What has to be carried is a battery pack of 320 x 88 x 76 mm and 2.95 kg, its edges rounded to 3 mm, lying across a small robot. The only supports are four M4 standoffs, 25 mm high, on a rectangle of 349 mm across by 26 mm fore and aft, centred under the pack.

A hold-down strap, 44 mm wide, goes over the pack and lands on your piece at the same four points, under the same screws. Between the standoffs a round shaft crosses beneath the pack, its top 17 mm above the chassis that the standoffs stand on. The shaft's two bearing blocks stand 22 mm high, 119 mm either side of the middle, and the swinging wheel arms on its ends, with their screw heads, come up to 24 mm. The front castor's housing stands 1.4 mm ahead of the pack's front at the height of the standoffs' tops, leans forward at 24 degrees from upright and ends 7 mm higher. Behind the pack, 56 mm left of the middle, the end of the tray's tilt motor, 44 mm across, stands 3.5 mm from the pack's rear, from 12 to 56 mm above the chassis. Leads leave the pack's long sides from 39 mm above its base.

The empty robot brakes at nearly 4 m/s², and the pack must not creep fore or aft. Light weight helps. 2,000 a year.

The supports are 349 mm apart with nothing usable between them, so stiffness settles the shape. I do not count on the pack's own stiffness. With the lightening windows cut, a flat 2 mm plate would then sag about 9 mm under 29 N and come down on the shaft's bearing blocks, 3 mm below. Turned up 16 mm along both long sides, the same sheet sags about 0.1 mm.

Those sides also hold the pack fore and aft. They stand 88.6 mm apart, which leaves 0.3 mm each side, and end well below the leads. The bend under the front one clears the castor's housing by only 0.5 mm, so push the cradle rearward in its holes before tightening the screws. They let it move 0.25 mm, and the tilt motor is 1.2 mm behind the rear side.

It is laser cut from 5052-H32, which bends well, and folded to a channel 318 mm long. A flat tab 44 mm wide runs out beyond each end to the standoffs, and the strap's feet lie on it. Three windows of 88 x 56 mm lighten the floor.

CAD program (build123d, mm):

```python
"""Battery cradle. x runs across the robot, y forward; z = 0 is its underside, on the standoffs, 25 mm above the chassis."""

from build123d import *

SHEET_T = 2
CELL_D, CELL_L, CELL_PITCH, CELL_LINK, PACK_BAY, PACK_WALL = 32, 145, (52, 40), 1.5, 20, 2
BATTERY_L = 2 * (CELL_L + 2 * CELL_LINK + PACK_WALL) + PACK_BAY
BATTERY_W, BATTERY_H = (pitch + CELL_D + 2 * PACK_WALL for pitch in CELL_PITCH)
CRADLE_H = 16
CRADLE_WINDOW = (88, 56)
STRAP_W = 44
STRAP_FOOT = 20
STRAP_SCREWS = (BATTERY_L + 29, 26)
CLEAR = {3: 3.4, 4: 4.5, 5: 5.5, 6: 6.6}


def rounded(corners):
    """A polygon; a third number at a corner is its radius."""
    with BuildSketch() as outline:
        with BuildLine():
            Polyline(*[corner[:2] for corner in corners], close=True)
        make_face()
        for x, y, radius in (corner for corner in corners if len(corner) == 3):
            fillet(outline.vertices().sort_by_distance((x, y, 0))[0], radius)
    return outline.sketch


def channel_section(inside, height, t):
    half = inside / 2
    return rounded([(-half - t, 0, 2 * t), (half + t, 0, 2 * t), (half + t, height), (half, height), (half, t, t), (-half, t, t), (-half, height), (-half - t, height)])


with BuildPart() as cradle:
    extrude(Plane.YZ * channel_section(BATTERY_W + 0.6, CRADLE_H, SHEET_T), amount=BATTERY_L / 2 - 1, both=True)
    with BuildSketch():
        RectangleRounded(BATTERY_L + 2 * STRAP_FOOT, STRAP_W, 3)
        with GridLocations(*STRAP_SCREWS, 2, 2):
            Circle(CLEAR[4] / 2, mode=Mode.SUBTRACT)
    extrude(amount=SHEET_T)
    with BuildSketch():
        with GridLocations(CRADLE_WINDOW[0] + 12, 0, 3, 1):
            RectangleRounded(*CRADLE_WINDOW, 10)
    extrude(amount=SHEET_T, mode=Mode.SUBTRACT)

result = cradle.part
```
